The gap between an optical port's metal cage and the bracket opening round it lets radio noise out of a server; this part closes the gap and grounds the cage. The cage is 14.5×9.45 mm outside, of 0.25 mm strip, centred in a 15.25×10.4 mm opening that lies 1.9 to 2.76 mm behind the mouth and is slid on from the front; notches 0.25 mm deep in the mouth's edge, 13.0 mm wide above, 7.8 at each side and 2.5 below, 5.05 mm either side of the middle, give it a hold, and the module sliding inside leaves 0.08 mm below, 0.22 at the sides and 0.32 above. Below, the middle 6.8 mm must stay open for a moving latch; 200,000 a year are needed, for indoor use up to 55 °C.

The module leaves only 0.08 mm under itself, and anything hooked round the mouth must fit there. That sets the foil at 0.06 mm; phosphor bronze gives the spring and nickel plating the contact.

Thirteen arched fingers, each about 2.3 mm wide, stand round the cage: five above, three at each side and one at each side of the latch. Their crests lie 2.35 mm behind the mouth, in the middle of the bracket's thickness, and stand 0.25 mm higher than the gap. Pressed down by that much they strain 1.5 × 0.06 × 0.25 / (1.6 × 4.15) = 0.34 % with the ends free to turn; foil twice as thick would reach 0.68 % and take a set. The hook and the weld hold the ends, though, and with both held fast the strain at the front end rises to 0.34 × 5.75 / 1.6 = 1.2 %. Hard phosphor bronze yields near 0.5 %, so expect the fingers to take a set when the bracket first goes on; they still spring back at least 0.25 × 0.5 / 1.2 = 0.10 mm, which keeps them on the bracket.

The arches climb from the front, so the bracket rides up them. Each row curls round the mouth in its notch, so that neither the module nor the bracket meets a loose edge as it slides on. A band 2 mm long behind the fingers is spot-welded to the cage, and stays open 7.8 mm under the latch. A progressive die slits, forms and folds it.

CAD program (FreeCAD, mm):

```python
"""Grounding collar. x runs back from the cage's mouth, y sideways from its middle, z up from 0.42 mm under its inside floor."""

import FreeCAD as App
import Part
from FreeCAD import Vector

WINDOW = (15.25, 10.4)  # SFP bezel opening
CAGE_W = 14
CAGE_H = 8.95
CAGE_T = 0.25
FLOOR_Z = 0.42
CAGE_Z = FLOOR_Z + CAGE_H / 2
COLLAR_T, FOIL_R, FINGER_GAP, FINGER_PRESS = 0.06, 0.25, 0.3, 0.25  # the window presses the fingers down so far
HOOK_X, HOOK_L = 0.25, 0.7  # each row of fingers hooks round the mouth's edge, in a notch of this depth
COLLAR_X = (HOOK_X, 0.75, 2.35, 6.5, 7, 9)  # front, heel, crest and root of the fingers, and the band behind them
TOP_ROW, SIDE_ROW, UNDER_ROW, UNDER_Y = (12.8, 5), (7.6, 3), (2.3, 1), 3.9  # width and fingers


def strip(points, t, r):
    """Section of a bent strip, from the corners of its middle line and the inside radius of its bends."""
    points = [Vector(*p) for p in points]
    directions = [(b - a).normalize() for a, b in zip(points, points[1:])]
    normals = [Vector(-d.y, d.x, 0) for d in directions]
    mitres = [
        (a + b) * (t / 2 / (1 + a.dot(b)))
        for a, b in zip(normals[:1] + normals, normals + normals[-1:])
    ]
    outline = []
    for side in (-1, 1):
        corners = [[points[0] + mitres[0] * side]]
        for k in range(1, len(points) - 1):
            a, b = normals[k - 1], normals[k]
            turn = 1 if a.cross(b).z > 0 else -1
            radius = r if side == turn else r + t
            centre = points[k] + mitres[k] * (turn * (1 + 2 * r / t))
            corners.append([centre - n * (turn * radius) for n in (a, (a + b).normalize(), b)])
        corners.append([points[-1] + mitres[-1] * side])
        outline += corners if side < 0 else [corner[::-1] for corner in corners[::-1]]
    edges = []
    for corner, following in zip(outline, outline[1:] + outline[:1]):
        if len(corner) == 3:
            edges.append(Part.Arc(*corner).toShape())
        edges.append(Part.makeLine(corner[-1], following[0]))
    return Part.Face(Part.Wire(edges))


def mirrored(half):
    """The corners of an outline that is symmetric about its y axis, from those of its right half."""
    return [(-x, y) for x, y in half] + half[::-1]


def finger_row(width, count, height, t, places):
    """Arched spring fingers over a face at z = 0, joined at their front by a strip that slides on it."""
    front, heel, crest, root, band, _ = places
    middle = [(front, t / 2), (heel, t / 2), (crest, height - t / 2), (root, t / 2), (band, t / 2)]
    section = strip(middle, t, FOIL_R)
    section.Placement = App.Placement(Vector(0, width / 2, 0), App.Rotation(Vector(1, 0, 0), 90))
    row = section.extrude(Vector(0, -width, 0))
    pitch = (width + FINGER_GAP) / count
    for i in range(1, count):
        y = (i - count / 2) * pitch
        gap = Part.makeBox(
            root - heel - 0.5, FINGER_GAP, height, Vector(heel + 0.25, y - FINGER_GAP / 2, 0)
        )
        row = row.cut(gap)
    return row


def hook(width, t):
    """The hook of a row of fingers, round the edge of a wall below z = 0."""

    def point(x, z):
        return Vector(x, width / 2, z)

    outer = Part.Arc(
        point(HOOK_X, t),
        point(HOOK_X - CAGE_T / 2 - t, -CAGE_T / 2),
        point(HOOK_X, -CAGE_T - t),
    ).toShape()
    tail = Part.makePolygon([
        point(HOOK_X, -CAGE_T - t),
        point(HOOK_X + HOOK_L, -CAGE_T - t),
        point(HOOK_X + HOOK_L, -CAGE_T),
        point(HOOK_X, -CAGE_T),
    ])
    inner = Part.Arc(
        point(HOOK_X, -CAGE_T),
        point(HOOK_X - CAGE_T / 2, -CAGE_T / 2),
        point(HOOK_X, 0),
    ).toShape()
    end = Part.makeLine(point(HOOK_X, 0), point(HOOK_X, t))
    return Part.Face(Part.Wire([outer, *tail.Edges, inner, end])).extrude(Vector(0, -width, 0))


def collar_rows():
    """Each row of the collar's fingers: its place on the cage, its width and number, and the gap to the window."""
    side, top = CAGE_W / 2 + CAGE_T, CAGE_H / 2 + CAGE_T
    x_axis = Vector(1, 0, 0)
    rows = [(App.Placement(Vector(0, 0, CAGE_Z + top), App.Rotation()), TOP_ROW, WINDOW[1] / 2 - top)]
    for s in (-1, 1):
        beside = Vector(0, s * side, CAGE_Z)
        rows.append((App.Placement(beside, App.Rotation(x_axis, -s * 90)), SIDE_ROW, WINDOW[0] / 2 - side))
        under = Vector(0, s * (UNDER_Y + UNDER_ROW[0] / 2), CAGE_Z - top)
        rows.append((App.Placement(under, App.Rotation(x_axis, 180)), UNDER_ROW, WINDOW[1] / 2 - top))
    return rows


t = COLLAR_T
side, top = CAGE_W / 2 + CAGE_T + t / 2, CAGE_H / 2 + CAGE_T + t / 2

# band, open under the latch tongue
band_line = mirrored([(UNDER_Y, CAGE_Z - top), (side, CAGE_Z - top), (side, CAGE_Z + top)])
section = strip(band_line, t, FOIL_R)
section.Placement = App.Placement(Vector(COLLAR_X[-2], 0, 0), App.Rotation(Vector(1, 1, 1), 120))
collar = section.extrude(Vector(COLLAR_X[-1] - COLLAR_X[-2], 0, 0))
for place, (width, count), gap in collar_rows():
    row = finger_row(width, count, gap + FINGER_PRESS, t, COLLAR_X).fuse(hook(width, t))
    row.Placement = place * row.Placement
    collar = collar.fuse(row)

result = collar.removeSplitter()
Part.show(result)
```
